- The dark middle of a toy dog's eye. An infrared emitter shines out through it at 940 nm, while coloured lamps light the ring round it; none of their light may show here.
- It sits in a blue, diffusing polycarbonate iris. Datum: the flat ledge in the iris, and the ledge's own axis, which leans 3° from the eye's.
- Ledge: from 22.0 to 27.3 mm across. The wall round it is 1.4 mm high, and the iris's dome, of 39.2 mm radius, begins at its edge and must run on without a step.
- From behind, the emitter's tube comes up at 45° to the axis, on which it ends 1.5 mm above the ledge. Its end is cut to a sphere of 34.9 mm radius about a point on that axis.
- Children poke it, and the toy falls 1 m.
- Two per toy, 200,000 a year.

Dark to the eye but open to infrared calls for a dyed plastic rather than paint. Polycarbonate is sold in such a grade, is tough enough for the drop, and bonds with solvent cement to an iris of the same plastic.

The disc is 27.2 mm across, 0.1 mm less than its seat, and 1.4 mm thick at the edge, so its front takes up the iris's dome at the same radius of 39.2 mm. A flat rim, 2.5 mm wide, rests on the ledge and takes the cement, out of the emitter's way.

Behind, it is hollowed to a radius of 35.2 mm, which leaves 2 mm on the axis. That hollow stays 0.3 mm clear of the emitter's tube, near enough to let little stray light past. The wall is nearly even, so the beam is hardly bent and the surface does not sink. The mould is polished for gloss, and the gate sits on the edge, where the iris covers it. The edge has only 0.05 mm of room all round, though, and the stub of a trimmed gate, often 0.1 to 0.2 mm, would keep the disc from its seat. So the gate has a notch in the edge, open toward the ledge: 0.5 mm deep, 3 mm wide and 0.9 mm high, which leaves 0.5 mm of edge in front to hide it, and 2 mm of rim for the cement. The gate runs in under that edge, so it is milled back from behind, not clipped. The lit iris lies right behind that 0.5 mm, so the plastic must be dyed strongly enough to stop the lamps' light at this thickness, not only at 1.4 mm.

The part in CadQuery (millimetres):

```python
"""Pupil. A window of black plastic that passes the emitter's infrared and stops the lamps' light."""

import math
import cadquery as cq

WALL = 2
EYE_R = 16.4
EYE_DOME = 3.6
PUPIL_R = 13.6
PUPIL_T = 1.4
GATE_NOTCH = (0.5, 3, 0.9)  # depth, width and height; keeps the gate's stub off the wall of the seat
EYE_BALL = (EYE_R**2 + EYE_DOME**2) / (2 * EYE_DOME)
PUPIL_CROWN, PUPIL_HOLLOW = EYE_BALL - math.sqrt(EYE_BALL**2 - PUPIL_R**2) + PUPIL_T, EYE_BALL - 4

pupil = (
    cq.Workplane("XZ")
    .moveTo(0, PUPIL_CROWN - WALL)
    .radiusArc((PUPIL_R - 2.5, 0), PUPIL_HOLLOW)
    .lineTo(PUPIL_R, 0)
    .lineTo(PUPIL_R, PUPIL_T)
    .radiusArc((0, PUPIL_CROWN), -EYE_BALL)
    .close()
    .revolve(360, (0, 0), (0, 1))
)

deep, wide, high = GATE_NOTCH
notch = (
    cq.Workplane("XY")
    .box(2 * deep, wide, 2 * high, centered=(False, True, False))
    .translate((-PUPIL_R - deep, 0, -high))
)

result = pupil.cut(notch)
```
